A drone's electronics sit between two plates 30 mm apart and must be kept dry to IP53. We need the wall around them, 100 a year. Datum: centre of the floor plate, nose toward −y.

- Four metal brackets close the corners. Their flat backs stand 76 mm out on the 45° diagonals, 28 mm wide and full height. From each a 7 mm high, 28 mm wide shelf runs inward on the floor, and a wire bundle leaves at height 15 through a rubber bung 14 mm across.
- The upper plate carries a 2 mm foam gasket, to be squeezed by about 30%.
- Modules inside reach x = ±80 for |y| ≤ 31, y = −117 for |x| ≤ 30, and y = 102 for |x| ≤ 22.
- A battery socket hangs 14 mm down from the upper plate at (0, −127), 42 mm wide over its ears.
- Two thin wires leave toward the tail at x = 19, height 10.
- Stay inside 6 mm standoffs at (±40, −114), (±40, 110) and (±76, ±40), and within x = ±83.5 and y = −138.5.
- The floor plate ends at y = −122 toward the nose. Ahead of it a latch's block rises to height 12.5.

The wall carries no load, only a seal, but its outline has many corners and a step. At 100 a year I print it in ASA, which stands weather, with a 1.2 mm solid wall.

It runs flat against each bracket's back, where silicone seals it, and passes inside all the standoffs. Its height is 28.6 mm: the 2 mm gasket has 1.4 mm left and is squeezed by 0.6 mm.

At each bracket a stepped door clears the shelf by 0.2 mm and rises, 16 mm wide, to height 23 for the wires' bung. Beside the shelf the door is wider than the bracket's back, 28.4 mm against 28 mm, so silicone must fill the gap there too. At the nose the upper part steps forward on a 1.8 mm shelf, so that it encloses the socket. The socket's underside is at height 16, and a shelf with its top there too leaves no gap for the print's sag or the silicone under the wall. So the shelf's top is 1 mm lower, at height 15; its underside, at 13.2, still clears the latch's block by 0.7 mm. A 3 mm hole passes the two wires.

It is printed upside down on its top edge. The gasket's face is then flat, and the shelf is the only large overhang. It is drawn upright and lengthwise along x, with the nose toward +x, and is turned over for the bed.

The model, in build123d:

```python
"""Bay wall. Bedded in silicone on the floor plate and against the brackets, here called roots; a door for each one's shelf and wire bundle, the loom.
z = 0 is the floor. The result is turned a quarter about z, so that its nose points to +x, not -y."""

import math
from collections import namedtuple
from build123d import *

ARM_Z = 483  # height of the arms' axes
HINGE_R = 132  # centre line to each hinge
FRONT_FOLD, REAR_FOLD = 125, 45  # the arms fold toward the tail
Arm = namedtuple("Arm", "name angle side fold spin prop mast mast_r")
ARMS = [
    Arm("front right", 315, 1, FRONT_FOLD, -1, 41, "whip", 202),
    Arm("rear right", 45, 1, REAR_FOLD, 1, 136, "receiver", 187),
    Arm("rear left", 135, -1, REAR_FOLD, -1, 44, "whip", 200),
    Arm("front left", 225, -1, FRONT_FOLD, 1, 147, "receiver", 212),
]
PITCH = {2: 0.4, 2.5: 0.45, 3: 0.5, 4: 0.7, 6.35: 0.706, 7: 0.75, 12: 1}
ROOT_H, ROOT_W, ROOT_BACK = 30, 28, -56
SHELF_T = 7
FLOOR_Z = ARM_Z - ROOT_H / 2
BAY_WALL = 1.2
BAY_GASKET = 2
BAY_SQUEEZE = 0.6
BAY_SOCKET_GAP = 1  # from the shelf up to the battery's socket, for the print's sag and the silicone under the wall
BAY_NOSE, BAY_SIDE, BAY_TAIL, BAY_SHELF, BAY_DOOR = (36, -120), (82.5, 34), (26, 106), (26, -137.2), (16, 8)  # door: width, height over the loom
BUTTON_AT, BUTTON_LEAD_X = (23, 478), 19  # arming button in the tail
SOCKET = (24, 12, 14)
Y = Vector(0, 1, 0)
Z = Vector(0, 0, 1)
Bore = namedtuple("Bore", "at along d depth kind", defaults=["through"])  # through, blind, ream, tap, blind tap


def outline(corners, plane=Plane.XY):
    """A polygon; a third number at a corner is its radius."""
    with BuildSketch() as sketch:
        with BuildLine():
            Polyline(*[c[:2] for c in corners], close=True)
        make_face()
        for corner in corners:
            if len(corner) > 2 and corner[2]:
                fillet(sketch.vertices().sort_by_distance((*corner[:2], 0))[0], corner[2])
    face = sketch.face()
    return plane * (face if face.normal_at().Z > 0 else -face)


def shifted(corners, by, closed=True):
    """The corners of a polygon or path, moved to its left by so much; radii follow."""
    moved, count = [], len(corners)
    for k, corner in enumerate(corners):
        here = Vector(*corner[:2])
        before, after = (here - Vector(*corners[k - 1][:2])).normalized(), (Vector(*corners[(k + 1) % count][:2]) - here).normalized()
        if not closed:
            before, after = (after if k == 0 else before), (before if k == count - 1 else after)
        spot = here + Z.cross(before + after) * (by / (1 + before.dot(after)))
        radius = corner[2] - by * math.copysign(1, before.cross(after).Z) if len(corner) > 2 and corner[2] else 0
        moved.append((spot.X, spot.Y, radius))
    return moved


def both_sides(half):
    return [*half, *[(-c[0], *c[1:]) for c in reversed(half)]]


def slab(corners, low, high, mode=Mode.ADD, plane=Plane.XY):
    extrude(outline(corners, plane.offset(low)), high - low, dir=plane.z_dir, mode=mode)


def drill(bores):
    """Cuts holes; threads are plain at the major diameter, and a blind one has its core hole beyond."""
    cuts = [Solid.make_cylinder(b.d / 2, b.depth, Plane(b.at, z_dir=b.along)) for b in bores]
    cores = [Solid.make_cylinder(core(b.d) / 2, b.depth + 3 * PITCH[b.d], Plane(b.at, z_dir=b.along)) for b in bores if b.kind == "blind tap"]
    for tools in filter(None, (cuts, cores)):
        add(tools, mode=Mode.SUBTRACT)


def core(d):
    return {2: 1.6, 2.5: 2.05, 3: 2.5, 4: 3.3}[d]


def bay_plan(shelf):
    """The wall's outside: it lies against the back of each root. With the shelf, it runs on round the battery's socket."""
    (nose_x, nose_y), (side_x, side_y), (tail_x, tail_y), diagonal = BAY_NOSE, BAY_SIDE, BAY_TAIL, (HINGE_R + ROOT_BACK) * math.sqrt(2)
    nose = [(*BAY_SHELF, 4), (BAY_SHELF[0], nose_y, 2)] if shelf else []
    return both_sides([*nose, (nose_x, nose_y, 4), (nose_x, nose_x - diagonal, 2), (diagonal - side_y, -side_y, 2), (side_x, -side_y, 4),
                       (side_x, side_y, 4), (diagonal - side_y, side_y, 2), (tail_x, diagonal - tail_x, 2), (tail_x, tail_y, 4)])


top, seat, back = ROOT_H - BAY_GASKET + BAY_SQUEEZE, ROOT_H - SOCKET[2] - BAY_SOCKET_GAP, HINGE_R + ROOT_BACK
with BuildPart() as wall:
    slab(bay_plan(False), 0, top)
    slab(bay_plan(True), seat - 1.8, top)
    slab(shifted(bay_plan(False), BAY_WALL), 0, top, Mode.SUBTRACT)
    slab(shifted(bay_plan(True), BAY_WALL), seat, top, Mode.SUBTRACT)
    sill, door = (ROOT_W / 2 + 0.2, SHELF_T + 0.2), (BAY_DOOR[0] / 2, ROOT_H / 2 + BAY_DOOR[1])
    for arm in ARMS:
        slab(both_sides([(sill[0], 0), sill, (door[0], sill[1]), (*door, 3)]), back - 3, back + 1, Mode.SUBTRACT, Plane.YZ.rotated((0, 0, arm.angle)))
    drill([Bore((BUTTON_LEAD_X, BAY_TAIL[1], BUTTON_AT[1] - FLOOR_Z), -Y, 3, BAY_WALL)])  # the button's leads, sealed in with the same silicone
with BuildPart() as lengthwise:  # along x, still upright; the printer takes it upside down
    add(wall.part, rotation=(0, 0, 90))

result = lengthwise.part
```
